At a battery module's output, one link has to bring both the busbar's voltage and its heat to a printed circuit. The aluminium bar's top lies 1.8 mm above the circuit, and the circuit's pad ends 0.7 mm before the bar's edge. A thermistor chip, 1.6 mm long parallel to that edge, 0.8 mm wide and 0.5 mm high, is soldered with its centre 10.5 mm back from the edge; its two traces run away from the bar and must not pass under the link. A 9 x 7.5 mm window over the bar admits a laser weld. During soldering the link rests on the pad, and a pocket in the carrier locates its head. Similar links with a lower step are handled on the same line, so this one must be recognisable by eye. The yearly number is 50,000.

The heat should reach the chip from more than one side, without metal touching it or crossing its traces. I make the heel a fork: a slot 4.5 mm wide and 3.5 mm deep, open away from the bar. The chip sits between the prongs with more than 1 mm of space to the metal, and its traces leave by the open end.

The material is nickel, 0.3 mm thick, because it takes solder on the circuit and a laser weld on aluminium. It is stamped in a progressive die, and the prongs, 1.25 mm wide, are sturdy enough for that.

The tab is 7 mm wide and steps up 1.8 mm just short of the bar, then laps 6.5 mm over it. Its centre of mass stays over the flat foot, so it doesn't tip in the oven. The head's corners have a 2.5 mm radius, a plain mark of the higher step.

The model, in CadQuery:

```python
"""End sensor tab. x points to the bar, whose edge is at x = 33.5; z = 0 is the circuit's top."""

import cadquery as cq

END_BAR_T = 2  # the output bar's thickness; its underside is level with the circuit's
FLEX_T = 0.2
TAB_W, TAB_R, TAB_TO = 7, 0.8, 40
TAB_T, TAB_BEND_R = 0.3, 0.3
TAB_KNEE = 32.8
TAB_HEAD_R = 2.5  # a rounder head marks the tabs with the higher step
FORK_FROM, FORK_TO, FORK_W, FORK_R = 21, 24.5, 4.5, 0.5  # the thermistor's traces leave by the open end

# It steps up from the circuit onto the bar
step = END_BAR_T - FLEX_T
near, far = TAB_KNEE - TAB_T / 2, TAB_KNEE + TAB_T / 2


def bends(*points):
    """Selects the edges across the tab at two corners (x, z)."""
    a, b = [cq.selectors.NearestToPointSelector((x, 0, z)) for x, z in points]
    return a + b


part = (
    cq.Workplane("XZ")
    .polyline([
        (FORK_FROM, 0), (far, 0), (far, step), (TAB_TO, step),
        (TAB_TO, step + TAB_T), (near, step + TAB_T), (near, TAB_T), (FORK_FROM, TAB_T),
    ])
    .close()
    .extrude(TAB_W / 2, both=True)
    .edges("|Y").edges(bends((near, TAB_T), (far, step))).fillet(TAB_BEND_R)
    .edges("|Y").edges(bends((far, 0), (near, step + TAB_T))).fillet(TAB_BEND_R + TAB_T)
    .edges("|Z and <X").fillet(TAB_R)
    .edges("|Z and >X").fillet(TAB_HEAD_R)
)

# A sensor tab's heel is a fork round the thermistor
heel = FORK_FROM - 2 * FORK_R
fork = (
    cq.Workplane("XY", origin=((heel + FORK_TO) / 2, 0, 0))
    .rect(FORK_TO - heel, FORK_W)
    .extrude(2 * TAB_T, both=True)
    .edges("|Z").fillet(FORK_R)
)

result = part.cut(fork)
```
